This bracket holds the left side of a 4 kg KVM switch in a rack console and leads two 6 mm cables past it. Measure x forward from the captive screw's shoulder, and out from the switch.

The switch has M4 holes on the centreline at x = 15, 28, 55.5, 86, 123.5 and 152.5, countersunk 6 mm. The screws are M4 x 5 with 8 mm, 90 degree heads, driven from outside. The captive screw needs a plain 6.8 mm hole on the centreline, 19.3 mm out; its 0.8 mm foot must end at x = 2. A ledge starts at x = 14, 17.5 mm below the centreline, its inner edge 6.5 mm out. From x = 2 a rail wall stands 12 mm out.

Loads: 20 N onto the ledge, 50 N rearward at the captive screw. Height: 43.66 mm, centred. Dry room, earthing contact, 20,000 a year.

A U with its open side up does both jobs: the web rests on the ledge and the cables lie inside. The captive screw's foot leaves 1.2 mm for the sheet: DC01 with 8 µm of zinc, which conducts.

The walls leave 7.5 mm over the screw heads for 6 mm cables. The outer wall ends 10.5 mm from the switch, inside the rail, and carries the 42 mm ear, folded outward. Where it stands alone it is 34 mm wide, and 50 N x 9.4 mm bends it at 57 MPa.

The narrow wall's screw seats are coined from inside, which raises 0.3 mm dimples that rest on the switch. Opposite, 12 mm openings pass screw and driver; the two 13 mm apart share a slot. The web's window leaves a tab inboard of the ledge.

A progressive die makes all but the last bend; a second wipes the narrow wall up. Tumbling deburrs the edges for the cables.

The model, in CadQuery:

```python
"""Channel bracket.

x runs rearward from the captive screw's shoulder, so the brief's x is -x here.
y runs down from the centreline. z runs toward the switch from the inside of the
wide wall, and the switch's side is at z = 9.3.
"""

import math

import cadquery as cq

T = 1.2
BEND_R = 0.8
BEND_OUT = BEND_R + T
CORNER_R = 1
EAR_W = 42  # within the 43.66 panel height of EIA-310 1U
EAR_H = 17.5
AXIS_H = 10
EAR_HOLE_D = 6.8  # the panel hole of an M4 flare-in captive screw
HOLES_X = (-152.5, -123.5, -86, -55.5, -28, -15)  # the switch's side holes
HOLE_D = 6.3
SINK_D = 8
CHANNEL_L = 162.5
DEPTH = 9
WEB_Y = 17.5
WEB_END = -8
WIDE_Y = -15.5
LEAD_L, LEAD_W = 7, 2
STEP_X, STEP_Y, STEP_RUN = (-24.5, -4.5), -18.7, 1.3
NECK_Y, NECK_X = WEB_Y - BEND_OUT, (-5.8, -3.2)
NARROW_Y = -5.3
TONGUE_X, TONGUE_Y, TONGUE_R = -4.5, 7, 2
TAB_X, TAB_L, TAB_Y = -88, 40, 20.3
TAB_H = 5.3
RELIEF_W, RELIEF_Y = 2.5, 14.3
ACCESS_D = 12
DIMPLE_D, DIMPLE_FOOT_D, DIMPLE_H = 7.6, 8.6, 0.3
WIDE_EDGE = [(-CHANNEL_L, WIDE_Y + LEAD_W, CORNER_R), (LEAD_L - CHANNEL_L, WIDE_Y, CORNER_R),
             (STEP_X[0], WIDE_Y, CORNER_R), (STEP_X[0] + STEP_RUN, STEP_Y, CORNER_R),
             (STEP_X[1], STEP_Y, CORNER_R), (STEP_X[1] + STEP_RUN, -EAR_W / 2, CORNER_R)]
NECK_EDGE = [(NECK_X[1], EAR_W / 2, CORNER_R), (NECK_X[0], NECK_Y, CORNER_R)]
NARROW_EDGE = [(WEB_END, TONGUE_Y, T / 2), (TONGUE_X, TONGUE_Y, TONGUE_R),
               (TONGUE_X, NARROW_Y, TONGUE_R), (-CHANNEL_L, NARROW_Y, CORNER_R)]


def outline(*corners):
    """A polygon whose corners are rounded where they give a radius."""
    points = [corner[:2] for corner in corners]
    sketch = cq.Sketch().polygon(points + points[:1])
    for x, y, radius in (corner for corner in corners if len(corner) == 3):
        sketch = sketch.vertices(cq.NearestToPointSelector((x, y, 0))).fillet(radius).reset()
    return sketch


def ear():
    """The ear with its bend."""
    outer_mid = -BEND_OUT + BEND_OUT * math.sqrt(0.5)
    inner_mid = -BEND_OUT + BEND_R * math.sqrt(0.5)
    return (
        cq.Workplane("XZ")
        .moveTo(-BEND_OUT, 0)
        .threePointArc((outer_mid, outer_mid), (0, -BEND_OUT))
        .lineTo(0, -EAR_H)
        .lineTo(-T, -EAR_H)
        .lineTo(-T, -BEND_OUT)
        .threePointArc((inner_mid, inner_mid), (-BEND_OUT, -T))
        .close()
        .extrude(EAR_W / 2, both=True)
        .edges("|X and <Z")
        .fillet(CORNER_R)
    )


def channel_sheet():
    """The channel bracket as folded, without its holes."""
    # Wide wall
    wide_wall = (
        cq.Workplane("XY")
        .placeSketch(outline(*WIDE_EDGE, (-BEND_OUT, -EAR_W / 2), (-BEND_OUT, EAR_W / 2), *NECK_EDGE, (-CHANNEL_L, NECK_Y)))
        .extrude(-T)
    )
    # Web
    web = (
        cq.Workplane("YZ", origin=(WEB_END, 0, 0))
        .placeSketch(outline((NECK_Y - T, -T), (WEB_Y, -T, BEND_OUT), (WEB_Y, DEPTH, BEND_OUT), (NECK_Y - T, DEPTH),
                             (NECK_Y - T, DEPTH - T), (WEB_Y - T, DEPTH - T, BEND_R), (WEB_Y - T, 0, BEND_R), (NECK_Y - T, 0)))
        .extrude(-CHANNEL_L - WEB_END)
    )
    # Narrow wall
    narrow_wall = (
        cq.Workplane("XY", origin=(0, 0, DEPTH))
        .placeSketch(outline((-CHANNEL_L, NECK_Y), (WEB_END, NECK_Y), *NARROW_EDGE))
        .extrude(-T)
    )
    # Window in the web, and the tab that is bent out of it
    window = (
        cq.Workplane("XY")
        .box(TAB_L + 2 * RELIEF_W, WEB_Y, 2 * DEPTH, centered=(True, False, True))
        .translate((TAB_X, RELIEF_Y, DEPTH / 2))
    )
    tab = (
        cq.Workplane("YZ", origin=(TAB_X, 0, 0))
        .placeSketch(outline((RELIEF_Y, DEPTH), (TAB_Y, DEPTH, BEND_OUT), (TAB_Y, DEPTH - TAB_H),
                             (TAB_Y - T, DEPTH - TAB_H), (TAB_Y - T, DEPTH - T, BEND_R), (RELIEF_Y, DEPTH - T)))
        .extrude(TAB_L / 2, both=True)
    )
    # Dimples, where the metal of the coined seats goes
    dimple = cq.Solid.makeCone(DIMPLE_FOOT_D / 2, DIMPLE_D / 2, DIMPLE_H)
    dimples = (
        cq.Workplane("XY", origin=(0, 0, DEPTH))
        .pushPoints([(x, 0) for x in HOLES_X])
        .eachpoint(lambda loc: dimple.moved(loc), True)
    )
    return wide_wall.union(ear()).union(web).union(narrow_wall).cut(window).union(tab).union(dimples)


seats = cq.Workplane(cq.Plane(origin=(0, 0, DEPTH - T), xDir=(1, 0, 0), normal=(0, 0, -1)))
part = (
    channel_sheet()
    .copyWorkplane(seats)
    .pushPoints([(x, 0) for x in HOLES_X])
    .cskHole(HOLE_D, SINK_D, 90, T + DIMPLE_H)
)

# Openings for the screws and their driver
part = (
    part.copyWorkplane(cq.Workplane("XY"))
    .pushPoints([(x, 0) for x in HOLES_X[:4]])
    .circle(ACCESS_D / 2)
    .cutBlind(-T)
)
part = (
    part.copyWorkplane(cq.Workplane("XY"))
    .pushPoints([(sum(HOLES_X[4:]) / 2, 0)])
    .slot2D(HOLES_X[5] - HOLES_X[4] + ACCESS_D, ACCESS_D)
    .cutBlind(-T)
)
part = (
    part.copyWorkplane(cq.Workplane("YZ"))
    .pushPoints([(0, -AXIS_H)])
    .hole(EAR_HOLE_D, T)
)

result = part
```
